The piston of a small air cylinder needs a ring that guides it in its 10 mm honed steel bore, so that its metal flanges, 9.7 mm across, never touch. The ring lies in a groove with an 8.2 mm root, 2 mm wide between those flanges, and has to get in over one of them. It slides 20 mm at up to 750 mm/s in grease, under a side load of about 2 N from the weight at the rod's tip; 20,000 a year.

Acetal slides well on steel with little grease, and moulding suits a small ring with a gap. The side load is light: 2 N on 9.95 x 1.8 mm is 0.1 MPa.

The ring is 9.95 mm outside and 8.2 inside, so it lies on the groove's root and its wall sets the piston's height in the bore. If moulding takes 0.1 mm off the outside and adds 0.1 to the inside, it still measures 9.75 mm across when seated, proud of the 9.7 mm flanges.

It is split by a 0.8 mm gap, so it can be sprung open over the flange. That bends the 0.87 mm wall by some 1.4% on average, which acetal stands. The gap also leaves room for the ring to grow with heat and lets air past, so the ring never acts as a second seal. At 1.8 mm wide it has 0.2 of play in its groove.

CAD program (CadQuery, mm):

```python
"""Wear ring."""

import cadquery as cq

SLIP = 0.05
BORE = 10
WEAR_D = BORE - SLIP
WEAR_ROOT = 8.2
WEAR_W = 1.8
WEAR_GAP = 0.8


def ring(outer, inner, length):
    """A plain ring on z = 0."""
    return cq.Workplane("XY").circle(outer / 2).circle(inner / 2).extrude(length)


gap = cq.Workplane("XY", origin=(WEAR_D / 2, 0, 0)).box(WEAR_D / 2, WEAR_GAP, 2 * WEAR_W)
band = ring(WEAR_D, WEAR_ROOT, WEAR_W).cut(gap)

result = band
```
